A toy robot turns its head with a small motor, and the head must stay put when the motor is off. You design the worm on that motor; 100,000 a year.

Datum is the motor's mounting face. The shaft is 2.0 mm, knurled, and ends at 9 mm. A boss round it is 1.6 mm high. The case leaves you the length from 1.7 to 11.4 mm.

The wheel is nylon with 16 straight teeth, module 0.5, 20°, 4 mm wide. Its axis crosses yours at right angles, 6.6 mm away and 6.5 mm from the datum. One turn of the motor must move it by one tooth.

The motor runs near 8,000 rpm and gives 1.6 mN m at its current limit. A clutch further on keeps the wheel's torque to about 8.3 mN m in either direction. The drive is greased once, at assembly.

One tooth per turn is a single start with a lead of π x 0.5 = 1.57 mm. On a pitch diameter of 5 mm the thread climbs at 5.7°, a slope of 0.1. With 20° flanks it locks above a friction of 0.1 x cos 20° = 0.094. Dry acetal on nylon rubs with that or more, but grease can bring it down to about 0.05, so the thread alone may not hold the head. At 0.05 the clutch's 8.3 mN m would turn the worm with 2.1 N x 2.5 mm x (0.1 - 0.053) = 0.25 mN m, which the drag of the motor's brushes and magnets must then hold. Before the mould is cut, load the wheel of a greased drive with 8.3 mN m, motor off. If it creeps, the thread needs a lower slope, so a thicker worm and a wheel further off.

The 5 mm pitch diameter and the wheel's 8 mm fill the centre distance, with 0.1 mm left as play. The root is 3.8 mm across, which leaves 0.9 mm over the 1.96 mm bore. That bore is a press fit on the knurled shaft, with lead-ins.

The worm is 8 mm long, centred on the wheel's axis. It takes from 2.5 to 10.5 mm, clear of boss and case, and grips the shaft over 6.5 mm.

The clutch limits the thrust to 8.3 / 4 = 2.1 N. Acetal slides well on nylon at this speed. Three slides, 120° apart, form the thread, and a pin along the axis forms the bore. A mould of two halves would catch the sloping flanks by up to 0.04 mm next to the parting. Thinning the thread there would free it, but twice a turn the wheel would then meet about double the slope, and a greased thread has no hold to spare. A slide catches a flank only near the plane through the axis that is square to its draw. At the root the thread climbs by 0.25 / 1.9 = 0.132 and the flank leans by tan 20° = 0.364, so it catches up to 20° from that plane (0.132 / 0.364 = 0.36). A slide that spans 120° ends 30° from it, so the full thread comes free, with over 3° of draft.

The model, in CadQuery:

```python
"""Worm. Z = 0 is its end toward the motor, 2.5 mm from the mounting face; the wheel lies on +X. Three slides form the thread, which two halves would catch."""

import math
import cadquery as cq

TIGHT = 0.04


def tan(degrees):
    return math.tan(math.radians(degrees))


MODULE = 0.5
PRESSURE_ANGLE = 20


def bore(d, z0, z1, lead=0.3):
    """A hole along Z with a lead-in at both ends."""
    profile = [(0, z0), (d / 2 + lead, z0), (d / 2, z0 + lead), (d / 2, z1 - lead), (d / 2 + lead, z1), (0, z1)]
    return cq.Workplane("XZ").polyline(profile).close().revolve(360, (0, 0, 0), (0, 1, 0))


MOTOR_SHAFT = 2
WORM_D = 5
WORM_L = 8
TURNS = 6

lead, root, tip = math.pi * MODULE, WORM_D / 2 - 1.2 * MODULE, WORM_D / 2 + 0.9 * MODULE
half = lambda r: lead / 4 + 0.03 + (r - WORM_D / 2) * tan(PRESSURE_ANGLE)
section = [(r, way * half(r)) for r, way in ((root, -1), (tip + 0.1, -1), (tip + 0.1, 1), (root, 1))]
helix = cq.Wire.makeHelix(lead, TURNS * lead, root)
groove = cq.Workplane("XZ").polyline(section).close().sweep(helix, isFrenet=True)

# one start, right-handed; a gap lies on +X at its middle
worm = (
    cq.Workplane("XY")
    .circle(tip)
    .extrude(WORM_L)
    .rotate((0, 0, 0), (0, 0, 1), 90)
    .cut(groove.translate((0, 0, WORM_L / 2 - TURNS / 2 * lead)))
    .cut(bore(MOTOR_SHAFT - TIGHT, 0, WORM_L, 0.2))
)

result = worm
```
